The left rear tower of our model loader is an upright plate standing 18 mm outboard of the tub's side. I need the piece that closes the gap between them at the back and ties the two together.

Measure from the tower plate's lower rear corner, up its rear edge. That edge leans 7° forward and is straight for about 64 mm, then rounds off. The tower plate is 2 mm thick, and its rear edge has two notches, 2 mm deep: one from 7.35 to 15.65 mm, one from 33.85 to 54.15 mm. The tub's side is plain here. Both neighbours are weldable stainless steel, and the whole tower is painted afterwards.

A lift cylinder pushes with 80 N on a pin carried by both plates, so the tower mustn't rack. Outdoor use, damp sand. 300 a year.

A flat strip does this job: welded along both long edges, it makes a box corner that stops the tower plate from racking under the cylinder's 80 N. I laser-cut it from 2 mm stainless 304, the depth of the notches, so its back lies flush with the tower's rear edge.

The strip is 18 mm wide, which sets the distance between the plates, and 63 mm high, so it ends just below the rounding. Two tabs reach 2 mm further out, through the tower plate to its outer face. They are 8 and 20 mm long, with 0.15 mm of play at each end. Being unequal, they also show the welder which end is up. The edge against the tub is straight, as there is nothing there to plug into. It needs no bends or holes, and is painted green with the tub.

The part in CadQuery (millimetres):

```python
"""Left tower back. x runs outward from the tub, y up the tail."""

import cadquery as cq

PLATE = 2
TUB = 36
TOWER = 54
TOWER_TABS, TOWER_BACK = ((7.5, 15.5), (34, 54)), 63

result = cq.Workplane("XY").box(
    TOWER - TUB, TOWER_BACK, PLATE, centered=(False, False, True)
)
for start, end in TOWER_TABS:
    tab = cq.Workplane("XY", origin=(0, start, 0)).box(
        TOWER + PLATE - TUB, end - start, PLATE, centered=(False, False, True)
    )
    result = result.union(tab)
```
